Under a titanium solder bath lies the block that heats it, at up to 520 °C. Zero is the centre of the bath's underside.

The bath's floor is 100 front to back. Its end walls hang down over the block, 324 apart inside, and each has a slot that drops over a 6 mm pin standing out of the block's end, 11 down. The pins keep the bath in place front to back; it must lift off freely. Bath and solder weigh about 12 kg.

Four ceramic posts carry the block at 22 down, on a 170 x 64 pattern, each with an M6 thread for a screw from above.

Heat comes from four 300 W cartridges, 10 x 100, put in from the rear. A 6 x 38 probe goes in beside them. Their flanges each take one M4 screw, 12 to the side. An M4 earth screw goes into the rear face too. Build rate: 30 a year.

At 520 °C aluminium has no useful strength left. Cast iron keeps its shape, conducts well enough and comes as continuous-cast bar. I saw it to 320 x 100 and face the top, since the heat has to cross that contact.

The length leaves 2 mm to each bath end. The heaters sit at 40 and 120 mm either side of the middle, so each warms an 80 mm length. Their bores go right through and are reamed, as a loose cartridge burns out. Each has 6 mm of iron above it. At 1,200 W over 320 x 100 mm that costs about 5 °C.

Between the posts the block grows 170 x 0.000013 x 500 = 1.1 mm. The post holes are therefore 8 mm for M6 screws, with wells 14 across and 7 deep that sink the heads below the bath.

The probe bore lies in the middle, and the pin holes are 13 deep in the ends.

CAD program (CadQuery, mm):

```python
"""Heater block. z = 0 is its underside, 22 below the brief's zero."""

import cadquery as cq

BLOCK = (320, 100, 22)
HEATER_X = (-120, -40, 40, 120)
HEATER_D = 10
PROBE_D = 6
SPACERS = (170, 64)
PROBE_L = 38
FLANGE_HOLE = 12
BLOCK_HOLE, BLOCK_WELL = 8, (14, 7)
BATH_PIN, BATH_PIN_DEEP = (6, 20), 12  # the bath's ends straddle two pins in the block, and lift off them
BLOCK_EARTH_X = 80
THREAD = {3: (0.5, 3.4, 2.5), 4: (0.7, 4.5, 3), 5: (0.8, 5.5, 4), 6: (1, 6.6, 5), 8: (1.25, 9, 6), 16: (2, 17.5, 14)}
RIGHT = (1, 0, 0)
BACK = (0, 1, 0)


def tapped(body, spots, m, depth):
    """Blind threads, drilled three pitches deeper."""
    pitch = THREAD[m][0]
    return (
        body.pushPoints(spots).hole(m, depth)
        .pushPoints(spots).hole(round(m - pitch + 0.01, 1), depth + 3 * pitch)
    )


BACK_FACE = cq.Plane(origin=(0, BLOCK[1] / 2, BLOCK[2] / 2), xDir=RIGHT, normal=BACK)
HEATERS = [(x, 0) for x in HEATER_X]
PROBE = (0, 0)
BLOCK_EARTH = (BLOCK_EARTH_X, 0)
HEATER_SCREWS = [(x + FLANGE_HOLE, y) for x, y in (*HEATERS, PROBE)]

block = cq.Workplane("XY").box(*BLOCK, centered=(True, True, False))

block = (
    block.copyWorkplane(cq.Workplane(BACK_FACE))
    .pushPoints(HEATERS).hole(HEATER_D, BLOCK[1])
    .pushPoints([PROBE]).hole(PROBE_D, PROBE_L + 2)
)

for side in ("<X", ">X"):
    block = (
        block.faces(side).workplane(centerOption="CenterOfBoundBox")
        .hole(BATH_PIN[0], BATH_PIN_DEEP + 1)
    )

block = tapped(block.copyWorkplane(cq.Workplane(BACK_FACE)), HEATER_SCREWS + [BLOCK_EARTH], 4, 9)

result = (
    block.copyWorkplane(cq.Workplane("XY", origin=(0, 0, BLOCK[2])))
    .rarray(*SPACERS, 2, 2)
    .cboreHole(BLOCK_HOLE, *BLOCK_WELL)
)
```
